A spur pinion sits on a gearbox shaft and has to be drawn against the shaft's shoulder and kept there.

1. The pinion's bore is 32 mm, with a keyway that reaches 19.3 mm from the axis. Its end face is flat to beyond 80 mm diameter.
2. The shaft ends 1 mm inside that face and has an M12 centre thread, 28 mm deep.
3. Clamping force: about 20 kN. The teeth are straight and give no steady thrust.
4. In front of the face there is a pocket 52 mm across and 10 mm deep. Nothing may touch it while turning.
5. Oil or grease, and reversing many times a minute.
6. 240 a year.

The pocket decides the screw. The head of an M12 cap screw is 12 mm high and would not fit in 10 mm even without a washer. A countersunk screw sinks into the washer instead, and the whole stays 8 mm high.

At 8 mm thick, the 90 degree countersink goes about 6.7 mm deep and leaves a short land under the head. An M12 x 30 screw then reaches 21 mm into the shaft.

The washer is 45 mm across. It covers the keyway by 3 mm and clears the pocket by 3.5 mm a side. It bears on about 750 mm2 round bore and keyway: 20,000 / 750 = 27 MPa.

It is turned from C45 bar and blackened.

The model, in FreeCAD:

```python
"""End washer. Draws a pinion against its shoulder."""

import FreeCAD as App
import Part
from FreeCAD import Vector

CLEAR = {3: 3.4, 4: 4.5, 5: 5.5, 6: 6.6, 8: 9, 10: 11, 12: 13.5, 16: 17.5}  # ISO 273 medium
END_WASHER_D, END_WASHER_T = 45, 8


def countersink(shape, places, d, depth):
    """Clearance holes under a face, for ISO 10642."""
    r = 1.12 * d
    for place in places:
        shape = shape.cut(Part.makeCylinder(CLEAR[d] / 2, depth, place - Vector(0, 0, depth)))
        shape = shape.cut(Part.makeCone(0, r, r, place - Vector(0, 0, r)))
    return shape


washer = Part.makeCylinder(END_WASHER_D / 2, END_WASHER_T)
top = [e for e in washer.Edges if e.BoundBox.ZMin > END_WASHER_T - 0.01]
washer = washer.makeChamfer(1, top)
washer = countersink(washer, [Vector(0, 0, END_WASHER_T)], 12, END_WASHER_T)

result = washer
Part.show(result)
```
